The sloping rear wall of a pool robot's debris basket needs a filter panel. The wall is a flat polypropylene frame, 2 mm thick measured level and 1.87 mm square to its face, moulded round the panel's edges and bars. Its eight windows, in four columns and two rows, together cover a field 208 mm wide and 136 mm high, measured along the wall. The bars between them are 6 to 8 mm wide. Round the field there is at least 8 mm of solid frame at the sides.

The panel must keep back grains over 0.2 mm and pass water freely. It lies flush in the wall's inner face, is hosed down after each use and sees chlorine all season. It has to survive molten polypropylene flowing against it. 30,000 a year.

One panel behind all eight windows is quicker to load into the mould than eight small ones, and the bars hold it in between. It is a rectangle of 216 x 144 mm: the window field plus a 4 mm lap on each side for the frame to grip. Corners have a radius of 5 mm, so no loose point lifts when the plastic flows in.

I choose woven polyester with 180 micron openings, just under the 0.2 mm asked. Polyester melts at about 250 °C, above the temperature at which polypropylene is usually moulded, so the weave survives. At 0.5 mm it takes up 27% of the wall's 1.87 mm.

The outline is plain, so a steel-rule die cuts it from the roll.

The model, in CadQuery:

```python
"""Rear mesh."""

import math
import cadquery as cq

DECK_SLOPE = 0.163
BASKET_Z, BASKET_RIM = 24, 231  # its floor, and where its sloping rim would cross y = 0
BASKET_TOP, BASKET_FLOOR = (125, 183, 314), (120, 186, 254)  # half width, front y, rear y
REAR_ROWS = [(41, 101), (108, 168)]
MESH_HALF = 104
MESH_LAP = 4
MESH_T = 0.5


def mesh(x0, x1, y0, y1, r):
    """A panel of woven polyester filter cloth with 180 micron openings; its weave is drawn as a plain sheet"""
    return (
        cq.Workplane("XY")
        .center((x0 + x1) / 2, (y0 + y1) / 2)
        .rect(x1 - x0, y1 - y0)
        .extrude(MESH_T)
        .edges("|Z")
        .fillet(r)
    )


rows = REAR_ROWS

rim = BASKET_RIM - DECK_SLOPE * BASKET_TOP[2]
lean = (BASKET_TOP[2] - BASKET_FLOOR[2]) / (rim - BASKET_Z)
rise = 1 / math.hypot(1, lean)

result = mesh(
    -MESH_HALF - MESH_LAP,
    MESH_HALF + MESH_LAP,
    (rows[0][0] - BASKET_Z) / rise - MESH_LAP,
    (rows[1][1] - BASKET_Z) / rise + MESH_LAP,
    1 + MESH_LAP,
)
```
